The carrier's cover has a wing on each side, of 2 mm sheet, that overhangs the track. People will sit on it. We want ribs under the wing, five a side, 1,200 a year.

Measure from the upper outer edge of the 30 x 30 mm tube that runs under the cover. The sheet's underside starts there, runs level for 158 mm, falls to 55 mm below at 216 mm out, then to 62 mm below at 287 mm, where a lip turns down to 78 mm below. The tube carries the inner end. Assume that one rib alone takes 1 kN at the lip. The track is far below and doesn't limit you. Spray and sand get in underneath.

One rib is a cantilever: 1 kN at 287 mm is 0.29 kN m at the tube. I make it a flat 4 mm plate on edge, with its upper side cut to the sheet's folds, so that it backs the sheet all the way to the lip. At the root it uses the tube's full 30 mm depth.

Counting a 100 mm strip of the cover as its upper flange, the root sees about 250 N/mm². S235 would yield there, so it is S355.

The lower edge runs nearly level with the tube's underside, then slopes down with the sheet and ends level with the lip's edge. That keeps about 30 mm of depth along the slope. Both lower corners have 20 mm radii. Laser cutting follows the outline without a bend, and the rib is welded to tube and cover before they are coated together.

The part in CadQuery (millimetres):

```python
"""Wing rib. It follows the cover's underside from the tube out to the lip.

x runs outward from the carrier's middle, z up from the ground. The tube's upper outer edge is at x = 361, z = 608.
"""

import cadquery as cq

WIDTH = 1300
COVER_T = 2
COVER_Z = 610
COVER_FOLDS = [(520, COVER_Z), (578, 555), (WIDTH / 2, 548), (WIDTH / 2, 530)]
REAR_POST = (346, 1485)
COVER_TUBE = 30
COVER_TUBE_Z = COVER_Z - COVER_T - COVER_TUBE / 2
WING_RIB_T = 4
WING_RIB_EDGE = [(505, 576, 20), (560, 530, 20)]


def fold_lines(points, t, r):
    """The far face of a folded sheet, as corners with radii: points run along the near one, the metal lies to their left, r is the inside radius."""
    line = [cq.Vector(*p) for p in points]
    normals = [cq.Vector(a.y - b.y, b.x - a.x).normalized() for a, b in zip(line, line[1:])]
    far = []
    for p, a, b in zip(line, normals[:1] + normals, normals + normals[-1:]):
        q, turn = p + (a + b) * (t / (1 + a.dot(b))), a.cross(b).z
        radius = 0 if abs(turn) < 1e-9 else r if turn > 0 else r + t
        far.append((q.x, q.y, radius))
    return far


x = REAR_POST[0] + COVER_TUBE / 2
under = fold_lines([*COVER_FOLDS[::-1], (x, COVER_Z)], COVER_T, 3)
corners = [*under, (x, COVER_TUBE_Z - COVER_TUBE / 2, 0), *WING_RIB_EDGE]

rib = (
    cq.Workplane("XZ")
    .polyline([(u, v) for u, v, _ in corners])
    .close()
    .extrude(WING_RIB_T / 2, both=True)
)
for u, v, radius in corners:
    if radius:
        rib = rib.edges("|Y").edges(cq.selectors.NearestToPointSelector((u, 0, v))).fillet(radius)

result = rib
```
